This part swings a robot thumb across the palm and holds its next drive. Datum: the swing axis is z, up; x points to the hand's back.

**Above:** a 4.52 mm square shaft, its corners turned to 6 mm across, ends at z −0.45, tapped M3 for a screw with a 7×1 washer. You stand on its bearing ring, 7.4 mm across, at z 5.7. Free room: 19 mm circle above z 2.2, 10 mm above 4.2, 8.6 mm above 5.2.

**Below:** a fixed face at z −36.3 with a 4.4 mm stub, 2 mm high. An acetal bush, 8.54 × 2, runs on it.

**Behind:** the hand's back plate, a fixed face 8.4 mm from the axis. The lead's grommet, 12 mm across at z −21, stands 1 mm out of it. From the datum position you swing 15 to 80° toward the palm.

**The drive:** 19.6 mm wide, centred on x −5, z 0 to −35.8. It seats at y 15.2 down to z −4.2, at 14.4 below. Its sockets and pad reach back to y 11.2. Screws along y: M2 at x 2.6 and −12.6, z −2.1; M1.6 at x 2.3 and −12.3, z −32.8.

A 1.6 mm lead must be tied near the axis. Torque 0.7 N m, cross moment 0.9. Eighty yearly.

Two supports above each other and a drive beside them suggest a C-shaped bracket: a top, a foot and a front wall, milled from one block of 6061-T6. One piece keeps shaft, bush and drive seats in line.

The top is 3.9 mm thick with a stepped boss, 15.4 mm then 7.4 mm across, that fits the free room and stands on the bearing ring. The broached 4.5 mm square grips the shaft over about 6.1 mm. The shaft's turned corners leave 3.95 mm of each flank to bear, so 0.7 N m presses them with roughly 22 MPa.

The foot is 5.8 mm thick. Its 8.5 mm bush seat opens into a 7.4 mm hole, so the M3 screw and its washer go in from below before the bush.

A window between top and foot clears the drive's pad and plugs. The front wall is 3 mm and its outer corner is rounded at 10.5 mm, since it forms the ball of the thumb. A pocket thins the foot to 1.6 mm, where two 2.7 mm holes take the lead's tie.

CAD program (OpenSCAD, mm):

```openscad
// Thumb carrier. Turns between the opposition drive's shaft and the pivot bar; its round front is the ball of the thumb.

$fn = 96;
eps = 0.01;

KNUCKLE = 16.4;
THUMB_KNUCKLE = 17.7;
THUMB_ASIDE = 5;
THUMB_OUT = 39.9;
WIDTH = 27.5;
DEPTH = 19.6;
NOSE = 8.8;
TAIL = 27;
FLANK = 10.8;
REBATE = 4.2;
DRIVEN_SEAT = 11;
IDLE_SEAT = -10;
LEAD_IN = 0.3;
SCREW_Y = 7.6;
TAIL_SCREWS = [for (y = [-SCREW_Y, SCREW_Y]) [TAIL - REBATE / 2, y]];
NOSE_SCREWS = [for (y = [-7.3, 7.3]) [-5.8, y]];
BEARINGS = [[5, 6.4, 9], [6, 7.4, 10]];  // bore, inner ring and outside of the lower MR95ZZ and the upper MR106ZZ
BEARING_W = 3;
BEARING_Z = [-5.4, 7.3];
HUB_FOOT = BEARING_Z[1] + BEARING_W;  // what a shaft drives stands on the upper bearing's inner ring
BOSS_D = BEARINGS[1][1];
SQUARE = 4.5;
WASHER_D = 7;
WASHER_ROOM = WASHER_D + 0.4;
BUSH_SEAT = 2;
CARRIER_BUSH_D = 8.5;  // the hub screw and its washer go in through its seat
HUB_D = 15.4;
HUB_FACE = 16;
PILOT = 0.6;
STOP_H = 1;
CARRIER_FRONT = 26;
CARRIER_R = 8;
CARRIER_ROUND = 11;
CARRIER_REACH = 21.5;
CARRIER_WALL = 3;
CARRIER_FOOT = 5.8;
CARRIER_POCKET = 4.2;
CARRIER_TIE = [-12, 0];
TIE_HOLE = 2.7;
TIE_PITCH = 5.4;
CARRIER_TIE_HOLES = [for (s = [-1, 1]) CARRIER_TIE + [0, s * TIE_PITCH / 2]];
CARRIER_GAP = 0.3;  // they keep the drive off the seat's round inside corner
CARRIER_SIDE_GAP = 0.7;
CARRIER_MID = THUMB_OUT + THUMB_KNUCKLE - KNUCKLE - HUB_FACE;  // from the opposition axis to the swivel drive's middle
METRIC = [[1.6, 0.35], [2, 0.4]];  // thread and pitch

foot = -TAIL - NOSE;
side = -THUMB_ASIDE - DEPTH / 2 - CARRIER_SIDE_GAP;
step = CARRIER_GAP - REBATE;
tail_seat = CARRIER_MID + IDLE_SEAT;
nose_seat = CARRIER_MID - FLANK;

function arc(centre, r, from) =
    [for (i = [0:24]) centre + r * [cos(from + i * 90 / 24), sin(from + i * 90 / 24)]];

module layer(z0, z1) {
    translate([0, 0, z0]) linear_extrude(z1 - z0) children();
}

module patch(x0, x1, y0, y1, r = 0) {
    if (r > 0)
        hull()
            for (x = [x0 + r, x1 - r], y = [y0 + r, y1 - r])
                translate([x, y]) circle(r);
    else
        translate([x0, y0]) square([x1 - x0, y1 - y0]);
}

// A hole from a seat towards -y.
module drill(d, at, depth) {
    translate(at + [0, eps, 0]) rotate([90, 0, 0]) cylinder(d = d, h = depth + eps);
}

// A blind thread, with its core hole three pitches deeper.
module tap(d, at, depth) {
    pitch = lookup(d, METRIC);
    drill(d, at, depth);
    drill(d - pitch, at, depth + 3 * pitch);
}

module outline() {
    r = CARRIER_ROUND - 0.5;
    polygon(concat(
        [[-CARRIER_FRONT, -CARRIER_R]],
        arc([0, 0], CARRIER_R, -90),
        [[CARRIER_R, CARRIER_REACH]],
        arc([r - CARRIER_FRONT, CARRIER_REACH - r], r, 90)
    ));
}

difference() {
    union() {
        layer(foot, 0) outline();
        layer(-eps, HUB_FACE - DRIVEN_SEAT - STOP_H) circle(d = HUB_D);
        layer(-eps, HUB_FACE - HUB_FOOT) circle(d = BOSS_D);
    }

    // seats of the swivel drive
    layer(foot - eps, eps) patch(side, WIDTH, tail_seat, WIDTH);
    layer(foot - eps, step) patch(side, WIDTH, nose_seat, WIDTH);

    // window
    translate([0, nose_seat + CARRIER_GAP, 0])
        rotate([90, 0, 0])
            linear_extrude(WIDTH)
                patch(CARRIER_WALL - CARRIER_FRONT, WIDTH, foot + CARRIER_FOOT, step, 3.5);

    // shaft's square and the room for its screw and washer
    layer(step, HUB_FACE) square(SQUARE, center = true);
    layer(foot - eps, -PILOT) circle(d = WASHER_ROOM);

    // tie holes
    for (at = CARRIER_TIE_HOLES)
        layer(foot - eps, foot + CARRIER_FOOT + eps) translate(at) circle(d = TIE_HOLE);

    // bush seat with its lead-in
    layer(foot - eps, foot + BUSH_SEAT - CARRIER_GAP) circle(d = CARRIER_BUSH_D);
    translate([0, 0, foot - eps])
        cylinder(r1 = CARRIER_BUSH_D / 2 + LEAD_IN + eps, r2 = CARRIER_BUSH_D / 2 - eps, h = LEAD_IN + 2 * eps);

    // pocket
    layer(foot - eps, foot + CARRIER_POCKET)
        patch(CARRIER_WALL - CARRIER_FRONT, -5.5, -6, 6, 3);

    // screws of the swivel drive
    for (s = TAIL_SCREWS)
        tap(2, [s[1] - THUMB_ASIDE, tail_seat, s[0] - TAIL], 5);
    for (s = NOSE_SCREWS)
        tap(1.6, [s[1] - THUMB_ASIDE, nose_seat, s[0] - TAIL], 5.7);
}
```
